A draw-out breaker runs on four rollers, carried by a steel saddle round its case. This part joins each roller's screw to the saddle. At the front pair it is also the axle that a racking fork pushes. Datum: the saddle's outer face.

- Saddle: mild steel, 3 thick, with a 12 hole. The breaker's case lies 3.5 inside the datum.
- Roller screw: M8, threaded end 13 long, with a 10 diameter shoulder that must seat 10.1 out.
- Fork: 6 thick, from 3.2 to 9.2 out, with a slot 17.5 wide.
- A fixed side plate begins 9.5 out; its slot is 17.4 high.
- Racking load: 250 N on a 300 pipe gives 75 N m. The lever's pivot comes within 54 of the axle, so the fork pushes with up to 75 N m / 0.054 m = 1390 N.
- Rolling load: an estimated 50 kg on four rollers.
- All four alike, 2000 a year.

The saddle is too thin to hold an M8 screw under side load, so a turned boss is welded into it. S355 bar welds well and is strong enough as supplied.

A spigot, 11.9 in diameter and 3 long, drops into the saddle's 12 hole and sets the position for welding. The body outside is 15 in diameter and 10.1 long, which puts the roller screw's seat where it is asked for. It gives the fork a plain round axle with 2.5 of play, and clears the side plate's slot by 1.2 above and below.

The M8 thread runs right through, 13.1 in all. The 13 long screw end therefore stops inside the boss and cannot touch the case.

The fork pushes 6.2 from the saddle, so the root sees 1390 N x 6.2 mm = 8.6 N m. Counting only the hollow spigot, with 132 mm³, that is 65 MPa.

The model, in OpenSCAD:

```openscad
// Axle boss.

$fn = 96;

AXLE_D = 15;
AXLE_X = 216.6;
SADDLE_T = 3;
SADDLE_X = 206.5;

// Revolves a profile of [diameter, z] about z.
module lathe(profile) {
    rotate_extrude()
        polygon([for (p = profile) [p[0] / 2, p[1]]]);
}

length = AXLE_X - SADDLE_X;

lathe([
    [8, -SADDLE_T],
    [11.9, -SADDLE_T],
    [11.9, 0],
    [AXLE_D, 0],
    [AXLE_D, length - 0.5],
    [AXLE_D - 1, length],
    [8, length]
]);
```
